- Foot of a lashing eye on the side of a 380 kg robot, used to strap it down in a van.
- The eye is a U of 10 mm stainless round bar, with legs 48 mm apart, standing 24 mm high to its centre line.
- Behind it is the hull's side, 10 mm aluminium plate, with four M6 threads on a rectangle of 76 by 26 mm round the eye's centre.
- The side's top edge runs almost parallel to the long side, 33 mm above the centre.
- Load: hard braking at 0.8 g, shared by two eyes, so 1.5 kN each, straight out or along the hull.
- Road salt, mud, and straps that chafe off any paint.
- Two on each robot, 20 a year.

Chafing straps would soon bare painted steel, so the plate is 304 stainless like the bar, and the two can be welded. It is laser-cut, 94 by 44 mm, which leaves 9 mm from each screw's centre to the edges and stays 11 mm below the side's top edge.

Its thickness follows from the pull between legs and screws. Each leg takes 750 N, 14 mm inside the nearest screws, which makes 10.5 N·m. Across the leg's hole 33.8 mm of plate is left. At 5 mm thick the stress is 75 MPa. At 3 mm it would be 207 MPa, about the yield of 304.

The legs pass through 10.2 mm holes, so they are located before welding and the weld doesn't carry the load on a butt joint. Four 6.6 mm holes take M6 screws, and a bent eye can be replaced without touching the hull.

CAD program (CadQuery, mm):

```python
"""Lashing plate."""

import cadquery as cq

LASHING_PITCH = (76, 26)
LASHING_T = 5
STAPLE_SPAN = 48
CLEAR = {3: 3.4, 4: 4.5, 5: 5.5, 6: 6.6, 8: 9, 10: 11, 12: 13.5}

STAPLE_D = 10

plate = (
    cq.Workplane("XY")
    .rect(94, 44)
    .extrude(LASHING_T)
    .edges("|Z")
    .fillet(3)
)
plate = (
    plate.cut(
        cq.Workplane("XY")
        .rarray(*LASHING_PITCH, 2, 2)
        .circle(CLEAR[6] / 2)
        .extrude(LASHING_T)
    )
    .cut(
        cq.Workplane("XY")
        .pushPoints([(-STAPLE_SPAN / 2, 0), (STAPLE_SPAN / 2, 0)])
        .circle((STAPLE_D + 0.2) / 2)
        .extrude(LASHING_T)
    )
)

result = plate
```
